Four baths in each slide stainer are warmed from below, up to 65 °C, by 30 W each. This part forms the floor and both ends of such a bath; two flat sides, 1 mm thick, are welded to its edges to make it 52 mm wide.

From the underside of the floor and the bath's centre: the floor stands on a warm steel pan and passes a window 53.2 x 123.2 mm. A slide rack hangs inside on a 1.6 mm wire, whose straight ends run from 62.5 to 68 mm out at each end. The wire's middle must lie 116.1 mm up and centre itself sideways.

The next row allows 146 mm of length at the top. Users lift the bath by its ends; filled with 550 mL of watery stain, it weighs about 9 N. The yearly need is 800.

Heat has to enter through the floor, and stain must not attack the metal. With 1 mm of 316 stainless steel, 30 W over 50 x 120 mm costs only about 0.3 K. Floor and ends are one laser-cut strip, 50 mm wide, folded up, so no weld crosses the floor.

The floor is 122 mm long to enter the window. The ends lean out by about 2 degrees, which puts them 65 mm from the centre at the wire's height, near the middle of its straight run.

Above the sides' rim, at 115 mm, each end narrows to 38 mm and rises to 136 mm. A 90 degree V is cut there with its root at 115 mm; a 1.6 mm wire rests with its middle 1.1 mm higher and centres itself. The tops fold outward into lips for the fingers, 142 mm over both, which leaves 4 mm to the next row.

The part in OpenSCAD (millimetres):

```openscad
// Heated tank. Floor and ends in one strip; the sides are TIG-welded to its edges.
// z = 0 lies GRID_T = 5 mm above the underside of the floor, so heights here are 5 mm less than those measured from the underside.

$fn = 96;
eps = 0.01;

SIDES = [-1, 1];
TANK_L = 132;
TANK_H = 110;
GRIP_W = 38;
GRIP_H = 21;
GRIP_LIP = [46, 5];
NOTCH = 7;
TANK_TOP = TANK_H + GRIP_H;
// the stainless tanks of the heated stations: width, length of the floor, wall
HOT_W = 52;
HOT_FOOT = 122;
HOT_T = 1;
GRID_T = 5;

HOT_LEAN = (TANK_L - HOT_FOOT) / 2 / (TANK_TOP + GRID_T);  // the ends open upward

function hot_end(z) = HOT_FOOT / 2 + (z + GRID_T) * HOT_LEAN;

function unit(v) = v / norm(v);

// The points of corner p between its neighbours a and b, rounded to radius r.
function corner(a, p, b, r) =
    r == 0 ? [p] :
    let (
        u = unit(a - p),
        v = unit(b - p),
        h = acos(u * v) / 2,
        c = p + unit(u + v) * r / sin(h),
        from = p + u * r / tan(h) - c,
        start = atan2(from.y, from.x),
        sweep = sign(cross(-u, v)) * (180 - 2 * h),
        n = $fn / 4
    )
    [for (i = [0:n]) let (q = start + sweep * i / n) c + r * [cos(q), sin(q)]];

// An outline of [x, y, radius] corners.
module outline(corners) {
    n = len(corners);
    function at(i) = let (c = corners[(i + n) % n]) [c[0], c[1]];
    polygon([for (i = [0:n - 1]) each corner(at(i - 1), at(i), at(i + 1), corners[i][2])]);
}

module seat_of_hanger() {
    half = [[NOTCH, TANK_H + NOTCH], [NOTCH + 2, TANK_TOP - 4], [NOTCH + 2, TANK_TOP + eps]];
    rotate([90, 0, 0])
        linear_extrude(2 * TANK_L, center = true)
            polygon([
                [0, TANK_H],
                each half,
                for (i = [len(half) - 1:-1:0]) [-half[i][0], half[i][1]]
            ]);
}

t = HOT_T;
tip = TANK_L / 2 + GRIP_LIP[1];
lip = TANK_TOP - HOT_T;
w = t * norm([1, HOT_LEAN]);
half = [
    [HOT_FOOT / 2, -GRID_T, 2 * t],
    [hot_end(lip), lip, t],
    [tip, lip, 0],
    [tip, TANK_TOP, 0],
    [hot_end(TANK_TOP) - w, TANK_TOP, 2 * t],
    [hot_end(t - GRID_T) - w, t - GRID_T, t]
];

module tank() {
    difference() {
        rotate([90, 0, 90])
            linear_extrude(HOT_W - 2 * t, center = true)
                outline([
                    each half,
                    for (i = [len(half) - 1:-1:0]) [-half[i][0], half[i][1], half[i][2]]
                ]);
        for (s = SIDES)
            translate([s * (GRIP_W / 2 + HOT_W) / 2, 0, TANK_H + (GRIP_H + eps) / 2])
                cube([HOT_W - GRIP_W / 2, 2 * TANK_L, GRIP_H + eps], center = true);
        seat_of_hanger();
    }
}

tank();
```
